- Closes the inner end of a bearing housing on a cart's wheel shaft, keeps the outer bearing rings in place and holds a shaft seal.
- Datum: the housing's end face. The bore there is 160 mm, and the nearest bearing's outer ring lies 4 mm below the face. The ring needs a little axial freedom.
- Housing threads: six M8 on a 180 mm circle.
- Seal: 90 x 110 x 12 on a turning 90 mm shaft; it must run concentric with the bearings.
- The closed housing is pushed through a 200.4 mm bore with this part leading.
- A coupling, 120 across, begins 15 mm from the housing's face.
- Grease inside, workshop dust outside. 120 a year.

Concentricity and one axial gap matter here. A 159.9 mm spigot centres the cover in the bearing bore. It is 3.8 mm long where the ring lies 4 mm down, so the bearings keep 0.2 mm of float. The spigot is bored to 146, so it touches only the outer ring and leaves space for grease.

The disc is 12 mm thick, exactly the seal's width, and the 110 mm seal seat goes straight through it. That leaves 3 mm to the coupling. At 197 mm outside, the cover goes through the 200.4 mm bore ahead of the housing.

I turn it from hollow C45 bar, since most of the middle would otherwise become swarf. Spigot and seal seat are cut in one chucking, so the seal runs true to the bearings. Six 9 mm holes take the screws, and the seal's entry is chamfered to spare its rubber jacket.

The part in OpenSCAD (millimetres):

```openscad
// Housing cover.
//
// z runs outward along the shaft from the wheel's middle. The housing's end face lies at z = -150, and the spigot points to +z.

$fn = 360;

ROLLER_D = 160;
ROLLER_ZS = [-146, -76];
// ISO 6194 lip seals; on the drive shafts their lips face outward, and let spent grease out
SEAL_D = 110;
SEAL_W = 12;
SHOULDER_D = 146;
HOUSING_IN = -150;
COVER_SCREWS = 6;
COVER_CIRCLE = 180;
COVER_D = 197;
FLOAT = 0.2;
PILOT_FIT = 0.1;
CLEAR_M8 = 9;
CHAMFER = 0.8;
eps = 0.1;

// Its spigot leaves the bearings a little float.
spigot = ROLLER_D - PILOT_FIT;
nose = ROLLER_ZS[0] - FLOAT;
back = HOUSING_IN - SEAL_W;

// The half section: up the outside, then down the bore.
module section() {
    polygon([
        [COVER_D / 2 - CHAMFER, back],
        [COVER_D / 2, back + CHAMFER],
        [COVER_D / 2, HOUSING_IN],
        [spigot / 2, HOUSING_IN],
        [spigot / 2, nose - CHAMFER],
        [spigot / 2 - CHAMFER, nose],
        [SHOULDER_D / 2, nose],
        [SHOULDER_D / 2, HOUSING_IN],
        [SEAL_D / 2, HOUSING_IN],
        [SEAL_D / 2, back + CHAMFER],
        [SEAL_D / 2 + CHAMFER, back]
    ]);
}

difference() {
    rotate_extrude() section();
    for (i = [0 : COVER_SCREWS - 1])
        rotate([0, 0, i * 360 / COVER_SCREWS])
            translate([COVER_CIRCLE / 2, 0, back - eps])
                cylinder(d = CLEAR_M8, h = SEAL_W + 2 * eps, $fn = 96);
}
```
